One flat part is both base and wiring of a small robot car, 5,000 a year; in mm, x runs across and y rearward from the front axle's middle. Gearmotors lie under it at y 0 and 79, faces at x ±37.5, terminals at x ±12.3, 3.75 either side of each axle, held by M2.5 screws at x ±28, 13.5 either side; a servo case 12 x 22.6, centred at y -6.7, hangs through it on M2 screws at y -20.5 and 7.1, and its 7.6 x 2.5 plug must come up beside the fitted case. On top go a card socket with 1.1 pins at x ±26.2, y 23, pushed down with 40 N, a 77 x 21 cell holder centred at y 67 with M2 screws at y 45 and 89, toy-brick pins (4.8, pitch 8), and small soldered parts placed by the circuit drawing.

The part must carry load and current, so it is a two-layer FR4 circuit board, drilled and routed, 75 x 136 x 1.6 mm. Its long edges lie flush with the gearbox faces, and its rear edge with the cell holder's end.

The card push bends it lengthwise between the axles: 40 × 23 × 56/79 = 652 N·mm, or 21 MPa beside the socket's anchor holes. That is low for FR4.

The servo window is 12.6 x 23.2 mm, 0.3 mm clear of the case all round. A side notch leaves 3.2 x 8.6 mm beside the fitted case for the plug. A small notch at the front lets the lead's root pass as the servo drops in; it runs into the front screw's hole. The window's corners have a 0.6 mm radius.

Seven 4.8 mm brick holes a side lie on one 8 mm grid, outside the cell holder. Motor terminals get 1.2 mm holes straight above them, for short leads.

The part in CadQuery (millimetres):

```python
"""Chassis board."""

import cadquery as cq

SIDES = (1, -1)  # left, right
WHEELBASE = 79
WHEELS = {  # side, axle, hand, turn of the first roller past the top
    "front left": (1, 0, "A", 17), "front right": (-1, 0, "B", 10),
    "rear left": (1, WHEELBASE, "B", 21), "rear right": (-1, WHEELBASE, "A", 15)}
TAG_SPAN, TAG_AT = 7.5, 25.2
BOARD_W, BOARD_FRONT, BOARD_REAR, BOARD_T, BOARD_CORNER = 75, -30.5, 105.5, 1.6, 5
BRICK_D, BRICK_PITCH, BRICK_Y = 4.8, 8, 29.5  # toy-brick pins: 4.8, both sides on one 8 mm grid
BRICK_X = 4 * BRICK_PITCH
BRICK_HOLES = [(s * (BRICK_X - column * BRICK_PITCH), BRICK_Y + row * BRICK_PITCH) for s in SIDES for column in (0, 1) for row in range(column, 4)]
EAR_SPAN = 27
EAR_X = 28
HOLDER_HOLE = 2.7
HOLDER_SCREWS = [(s * EAR_X, axle + end * EAR_SPAN / 2) for s, axle, _, _ in WHEELS.values() for end in (-1, 1)]
MOTOR_PADS = [(s * (BOARD_W / 2 - TAG_AT), axle + end * TAG_SPAN / 2) for s, axle, _, _ in WHEELS.values() for end in (-1, 1)]
PAN_Y = -12
SERVO_W = 12
SERVO_L = 22.6
SERVO_MID = (SERVO_L - SERVO_W) / 2
SERVO_HOLE_SPAN = 27.6
SERVO_SCREWS = [(0, PAN_Y + SERVO_MID + end * SERVO_HOLE_SPAN / 2) for end in (-1, 1)]
WINDOW_PLAY, WINDOW_CORNER = 0.3, 0.6
NOTCH_X, NOTCH_Y, NOTCH_W, NOTCH_L = -7.6, 3.1, 3.2, 8.6  # the servo's 7.6 x 2.5 plug comes up here, beside the fitted case
ROOT_NOTCH_W, ROOT_NOTCH_L = 4.6, 1.5  # under the front ear: the lead's root passes as the servo drops in
PITCH = 2.54
FOUR = [(k - 1.5) * PITCH for k in range(4)]
FRONT_HEADER_X, FRONT_HEADER_Y, SERVO_HEADER_X, SERVO_HEADER_Y = 17.2, 15.2, 16.2, 66
HEADERS = {  # the servo blocks have a blue signal row, a red 5 V row and a black ground row
    "black": [(s * FRONT_HEADER_X, FRONT_HEADER_Y) for s in SIDES] + [(s * SERVO_HEADER_X, SERVO_HEADER_Y + 2 * PITCH) for s in SIDES],
    "red": [(s * SERVO_HEADER_X, SERVO_HEADER_Y + PITCH) for s in SIDES],
    "blue": [(s * SERVO_HEADER_X, SERVO_HEADER_Y) for s in SIDES]}
HEADER_PINS = [(x + step, y) for rows in HEADERS.values() for x, y in rows for step in FOUR]
SOCKET_Y = 23
ANCHOR_SPAN = 52.4
SOCKET_ANCHORS = [(s * ANCHOR_SPAN / 2, SOCKET_Y) for s in SIDES]
BAY_Y = 67
BAY_SCREW_SPAN = 44
BAY_PIN_SPAN = 72
BAY_SCREWS, BAY_PINS = ([(0, BAY_Y + end * span / 2) for end in (-1, 1)] for span in (BAY_SCREW_SPAN, BAY_PIN_SPAN))
SWITCH_AT = (19, 101.8)
SWITCH_PITCH = 4.7
LAMP_X = 29.8
LAMP_Y = -19.1
LAMP_PITCH = 1.5
LAMP_LEAD_BACK = 0.9
RECEIVER_Y = -26.5
LEAD_HOLES = {  # hole size: places
    0.8: [(s * LAMP_X + (k - 1.5) * LAMP_PITCH, LAMP_Y + LAMP_LEAD_BACK) for s in SIDES for k in range(4)] + [(k * PITCH, RECEIVER_Y) for k in (-1, 0, 1)],
    1.0: HEADER_PINS, 1.2: MOTOR_PADS + BAY_PINS, 1.3: SOCKET_ANCHORS,
    1.5: [(SWITCH_AT[0] + k * SWITCH_PITCH, SWITCH_AT[1]) for k in (-1, 0, 1)]}
M2_HOLE = 2.2
SCREW_HOLES = {HOLDER_HOLE: HOLDER_SCREWS, M2_HOLE: SERVO_SCREWS[1:] + BAY_SCREWS}  # the front servo screw's hole is part of the window


def board_blank():
    return (
        cq.Workplane("XY")
        .center(0, (BOARD_FRONT + BOARD_REAR) / 2)
        .rect(BOARD_W, BOARD_REAR - BOARD_FRONT)
        .extrude(BOARD_T)
        .edges("|Z")
        .fillet(BOARD_CORNER)
    )


def servo_window():
    length = SERVO_L + 2 * WINDOW_PLAY
    middle = PAN_Y + SERVO_MID
    return (
        cq.Workplane("XY")
        .pushPoints([(0, middle)])
        .rect(SERVO_W + 2 * WINDOW_PLAY, length)
        .extrude(BOARD_T)
        .pushPoints([(0, middle - length / 2)])
        .rect(ROOT_NOTCH_W, 2 * ROOT_NOTCH_L)
        .extrude(BOARD_T)
        .pushPoints([(NOTCH_X, NOTCH_Y)])
        .rect(NOTCH_W, NOTCH_L)
        .extrude(BOARD_T)
        .edges("|Z")
        .fillet(WINDOW_CORNER)
        .pushPoints(SERVO_SCREWS[:1])
        .circle(M2_HOLE / 2)
        .extrude(BOARD_T)
    )


board = board_blank().cut(servo_window())
for d, places in {BRICK_D: BRICK_HOLES, **SCREW_HOLES, **LEAD_HOLES}.items():
    holes = cq.Workplane("XY").pushPoints(places).circle(d / 2).extrude(BOARD_T)
    board = board.cut(holes)

result = board
```
